- Lever through which a servo's rod turns an aileron or the rudder of a small drone. Three per aircraft, 3,000 a year.
- Datum: the hinge axis of the surface; x aft, z toward the hinged skin.
- Surface: soft foam. Its hinged skin is at z 1.3; the far skin is as low as z -15. A seat for the plate is sunk in the hinged skin to z 0.4, and a slot 2.1 mm wide goes on from it through the far skin.
- Rod: 1.6 mm wire with a bent end, which must turn freely at x 8, z -21.3.
- Force: the servo stalls at 0.34 N m on a 15 mm arm, so the rod can push or pull with 23 N along x.
- The foam must not be crushed or torn at that force.
- Room on the hinged skin: 25 mm aft of the axis, 40 mm along it.
- Sun, rain, -10 to 40 °C.

Foam alone would tear at 23 N, so the horn spreads the load. A plate of 22.5 x 40 mm, 3 mm thick at the blade and 2.6 mm at its drafted ends, is glued into its seat in the hinged skin. A blade goes from it right through the surface and out at the far side, where it meets the rod.

The blade is 2 mm thick and lies in the plane of the rod's force. It is 18.5 mm wide at the plate and tapers toward the hole. At the root the bending is 23 x 21.7 = 500 N mm, and 500 / 114 mm³ gives about 4 MPa, well within nylon's reach.

The foam sets the plate's size. On a plate of 17.5 x 32 mm the same 500 N mm would load the foam at the plate's edge with 500 / (32 x 17.5² / 6) = 0.31 MPa, even if the plate did not bend, and light bead foam crushes at about 0.2 MPa. So the plate takes all the room there is, from x 2.5 to 25 and 40 mm along the axis, which brings this down to 500 / (40 x 22.5² / 6) = 0.15 MPa. It is 3 mm thick, so that it spreads the load, and stands 2.1 mm proud of the skin. The blade is glued in its slot as well, which helps where the plate still bends a little.

The designer of the ailerons and the rudder is asked for a seat that reaches aft to x 25.1 and is 40.2 mm long, still at z 0.4, and for a slot that reaches aft to x 23.1.

The hole is 1.8 mm, so the 1.6 mm wire turns freely with little slack, and at least 2.3 mm of nylon surrounds it.

PA6 is tough and wears well against steel wire. The horn is injection moulded, with the parting line in the middle of the blade, so plate and blade come out in one piece.

CAD program (CadQuery, mm):

```python
"""Horn."""

import math
import cadquery as cq

HORN_HOLE, HORN_PLATE_X, HORN_PLATE_Z, HORN_HALF = (8, -21.3), (2.5, 25), (0.4, 3.4), (20, 9)  # the plate is as large as the room allows, to spare the foam
PUSHROD_D = 1.6

half = HORN_HALF[0]
length = HORN_PLATE_X[1] - HORN_PLATE_X[0]
thickness = HORN_PLATE_Z[1] - HORN_PLATE_Z[0]
narrowing = 2 * half * math.tan(math.radians(0.6))

# The plate narrows to both sides of a parting plane.
plate = (
    cq.Workplane("XZ")
    .center(sum(HORN_PLATE_X) / 2, sum(HORN_PLATE_Z) / 2)
    .rect(length, thickness)
    .workplane(offset=half)
    .rect(length - narrowing, thickness - narrowing)
    .loft(combine=True)
)
plate = plate.union(plate.mirror("XZ"))

root = HORN_PLATE_Z[0] + 0.5
arm = (
    cq.Workplane("XZ")
    .polyline([(4.5, root), (HORN_PLATE_X[1] - 2, root), (11.2, -24.5), (4.5, -24.5)])
    .close()
    .extrude(1, both=True)
    .faces("<Z")
    .edges("|Y")
    .fillet(3)
)

hole = cq.Workplane("XZ").moveTo(*HORN_HOLE).circle((PUSHROD_D + 0.2) / 2).extrude(2, both=True)

result = plate.union(arm).cut(hole)
```
